- Lower half of the cap that protects a 5.8 GHz video antenna on top of a racing drone.
- Datum: the seam with the upper half, on the antenna's axis.
- Upper half: a dome 33 mm outside and 30.6 mm inside at its rim, glued on. The two must centre on each other.
- Stem: a 3.8 mm coaxial rod on the axis, coming from below and ending 2 mm above the seam. It alone carries the cap, by glue.
- Three wire loops spread from the stem's top out to a radius of 15.1 mm; their lowest point is 2 mm above the seam.
- Must let 5.8 GHz through with little loss.
- Knocks in daily crashes, sun and dust.
- 1,500 a year.

Metal or carbon would screen the antenna, so the cap is plastic. ABS is tough and glues well, but the sun turns the plain grade brittle, so it must be a black, UV-stabilised one. The floor is 1.2 mm thick, and the wall grows to about 2.4 mm at the rim, under the lip. Even that is less than a twentieth of the 52 mm wavelength, though so thick a ring cools last in the mould and may sink a little.

The bowl is a body of revolution, moulded along its axis. From the 33 mm rim it curves in to a shallow floor 5.5 mm below the seam, which stays well under the wire loops.

The stem is the only support, so a crash tries to tip the cap off it. I give the bowl a neck that runs down to 17 mm below the seam, 7.4 mm outside. That makes about 12.7 mm of glued length round the rod. The bore is 3.9 mm at the bottom and widens slightly upward, for glue and draft. A 1 mm fillet joins neck and floor, where a knock bends hardest.

A lip 1.5 mm high stands inside the rim, about 0.15 mm smaller in radius than the dome's inside. It centres the dome, gives the glue a second face, and ends below the loops.

CAD program (build123d, mm):

```python
"""Antenna bowl."""

from build123d import *

LEAD_IN = 0.3
DOME_D = 33
DOME_WALL = 1.2
BOWL_H = 5.5
NECK_D = 7.4
NECK_L = 17
LIP_H = 1.5
COAX_D = 3.8

r, w, bore = DOME_D / 2, DOME_WALL, COAX_D / 2 + 0.05
with BuildPart() as bowl:
    with BuildSketch(Plane.XZ) as section:
        with BuildLine():
            Polyline((r - 0.1, -1), (r, 0), (r - w - 0.15, 0), (r - w - 0.2, LIP_H), (r - w - 1.1, LIP_H), (r - w - 1.2, 0))  # a lip locates the dome
            RadiusArc((r - w - 1.2, 0), (10, w + 0.4 - BOWL_H), 8)
            Polyline((10, w + 0.4 - BOWL_H), (bore + 0.15, w - BOWL_H), (bore, -NECK_L), (NECK_D / 2 - 1, -NECK_L), (NECK_D / 2 - 0.2, 1.3 - NECK_L),
                     (NECK_D / 2, -BOWL_H), (10.3, 0.4 - BOWL_H))
            RadiusArc((r - 0.1, -1), (10.3, 0.4 - BOWL_H), 9)
        make_face()
        for corner, radius in (((NECK_D / 2, -BOWL_H), 1), ((r - w, 0), LEAD_IN)):
            fillet(section.vertices().sort_by_distance(corner)[0], radius)
    revolve(axis=Axis.Z)

result = bowl.part
```
